Two copper jaws grip a fuse blade in a 400 A contact that runs hot for years, and this part must supply their force: 165 N on each jaw when empty and about 195 N with the blade in, when each jaw has moved out 0.37 mm. With x measured outward from the contact's inner end and z from the underside of its 33 mm wide, 2.5 mm thick tongue, the jaws have seats 4 mm wide and 0.8 mm deep at x = 8, z = 40.4, whose floors are 8.65 mm apart when empty; the part must pass over the tongue between an upright that ends at x = 2.5 and a lug that starts at x = 15. Neighbouring poles limit its width to 55 mm; 60,000 a year.

A single bent wire can reach round both jaws and balance their forces, so nothing else needs to carry them. I use 4 mm oil-tempered spring steel, shaped on a wire former and black phosphated.

The bottom run crosses 0.5 mm above the tongue and 1 mm short of the lug. The legs lean in by 13°, then turn to 45°, so that the tips bear in the seats by their leading corners. The whole loop tilts 6.5° to bring the tips from x = 12 back to x = 8. It is 39.5 mm wide.

Each bottom corner is formed 3.8° tighter than it sits. That is 2.1 mm at the tip, and an estimated 78 N/mm gives the 165 N.

With the blade in, 195 N x 35.6 mm bends the wire to 1105 MPa, or 1360 inside the corners. Their inner radius is 6 mm, 1.5 wire diameters. Wire of about 1870 MPa strength bears this.

CAD program (OpenSCAD, mm):

```openscad
// Spring, as it sits on the empty jaws, not as it is formed.
// Drawn untilted, from the middle of the bottom run's axis. In the contact that point lies at x = 12, z = 5,
// and the top tilts 6.5 degrees towards the contact's inner end.

$fn = 96;

CLIP_T = 2.5;
BLADE_T = 6;  // NH knife blade of IEC 60269-2, +-0.2; 25 high in size 2, 32 in size 3
JAW_GAP = 4.9;
NIB_Z = 15.5;
FLARE_Z = 52;
SEAT_DEPTH = 0.8;
WIRE_D = 4;
WIRE_R = 8;
SPRING_W = 39.5;
SPRING_H = 37;
LEG_LEAN = 13;
TIP_LEAN = 45;
SPRING_Z = 5;
SPRING_TILT = 6.5;
JAW_LEAN = (BLADE_T - JAW_GAP) / 2 / (FLARE_Z - NIB_Z);  // the empty jaws lean in above z = NIB_Z, and lie flat on a blade
TIP_REACH = WIRE_D / 2 * sin(TIP_LEAN);  // the tip's leading corner lies so far inward of its centre, and below it
SEAT_Z = SPRING_Z + (SPRING_H - TIP_REACH) * cos(SPRING_TILT);
SEAT_Y = JAW_GAP / 2 + JAW_LEAN * (FLARE_Z - SEAT_Z) + CLIP_T;

// Where the straight runs of one half meet, as [y, z]: bottom corner, knee and tip.
function spring_corners() =
    let (
        leg = tan(LEG_LEAN),
        tip = tan(TIP_LEAN),
        corner_y = (SPRING_W - WIRE_D) / 2 - WIRE_R + WIRE_R * tan(45 + LEG_LEAN / 2),
        tip_y = SEAT_Y - SEAT_DEPTH + TIP_REACH,
        knee_z = (tip_y + SPRING_H * tip - corner_y) / (tip - leg)
    )
    [[corner_y, 0], [corner_y - knee_z * leg, knee_z], [tip_y, SPRING_H]];

// Stations of a bend at corner p, from heading a0 to a1: [centre, radius, heading].
function bend(p, a0, a1) =
    let (
        mid = (a0 + a1) / 2,
        centre = p + WIRE_R / cos((a1 - a0) / 2) * [-sin(mid), cos(mid)],
        steps = ceil($fn * (a1 - a0) / 360)
    )
    [for (i = [0:steps]) [centre, WIRE_R, a0 + (a1 - a0) * i / steps]];

// Circle of the wire's section, square to the heading of its station.
function ring(station) =
    let (c = station[0], a = station[2])
    [for (j = [0:$fn - 1])
        let (t = 360 * j / $fn, r = station[1] + WIRE_D / 2 * sin(t))
        [WIRE_D / 2 * cos(t), c[0] + r * sin(a), c[1] - r * cos(a)]];

module wire(stations) {
    n = $fn;
    last = len(stations) - 1;
    polyhedron(
        points = [for (s = stations) each ring(s)],
        faces = [
            [for (j = [0:n - 1]) j],
            for (i = [0:last - 1], j = [0:n - 1])
                let (k = (j + 1) % n)
                [i * n + j, (i + 1) * n + j, (i + 1) * n + k, i * n + k],
            [for (j = [n - 1:-1:0]) last * n + j]
        ],
        convexity = 4
    );
}

module spring() {
    half = spring_corners();
    other = [for (p = half) [-p[0], p[1]]];
    leg = 90 + LEG_LEAN;
    tip = 90 + TIP_LEAN;
    wire(concat(
        [[other[2], 0, -tip]],
        bend(other[1], -tip, -leg),
        bend(other[0], -leg, 0),
        bend(half[0], 0, leg),
        bend(half[1], leg, tip),
        [[half[2], 0, tip]]
    ));
}

spring();
```
